- Outer face of an X-ray line camera. It protects the edge of a thin window that people may brush against while they set up a painting.
- Datum: centre of the camera's case, which is 65 x 715 mm; y lies along it.
- It lies on a flat brass plate of the same outline.
- The window is 33.4 x 689.4 mm and 1 mm thick, centred at the datum and glued to that plate. Nothing may cover it.
- M3 threads at x ±28.75 mm, y 0, ±170 and ±340 mm, reached through the brass plate.
- The camera moves behind paintings; its front should be dark and not reflect.
- Dry room, no load beyond a hand. 10 a year.

The window is 1 mm thick, so a 2 mm front leaves it 1 mm below the surface. A sleeve or a frame that brushes past then meets the metal and not the window's edge.

The opening is 34 x 690 mm, 0.3 mm clear of the window all round, with 2 mm corners. This leaves 15.5 mm of sheet on each long side for the 3.4 mm screw holes. The sides have no vent slots. The brass plate is closed behind them, so slots would let no air through, and two rows of 20, each 20 x 5 mm, would show about 38 cm² of bare brass in a front that should be dark.

The material is 5052, black anodised against reflections. So much is cut out that the blank is flexible, but ten screws hold it flat on the brass. Laser cutting suits the plain frame with its 15.5 mm sides, since 10 a year pay for no tool. The edges are broken before anodising.

CAD program (build123d, mm):

```python
"""Camera front."""

from build123d import *

CLEAR = {3: 3.4, 4: 4.5, 5: 5.5, 6: 6.6, 8: 9}  # ISO 273
SHEET = 2
CASE_W = 65
CASE_L = 715
ROOM_W = 50
CASE_SCREWS = [(s * (CASE_W + ROOM_W) / 4, y) for s in (-1, 1) for y in range(-340, 341, 170)]
WINDOW = (34, 690)


def circles(d, points):
    with Locations(*points):
        Circle(d / 2, mode=Mode.SUBTRACT)


with BuildPart() as part:
    with BuildSketch():
        Rectangle(CASE_W, CASE_L)
        RectangleRounded(*WINDOW, 2, mode=Mode.SUBTRACT)
        circles(CLEAR[3], CASE_SCREWS)
    extrude(amount=SHEET)

result = part.part
```
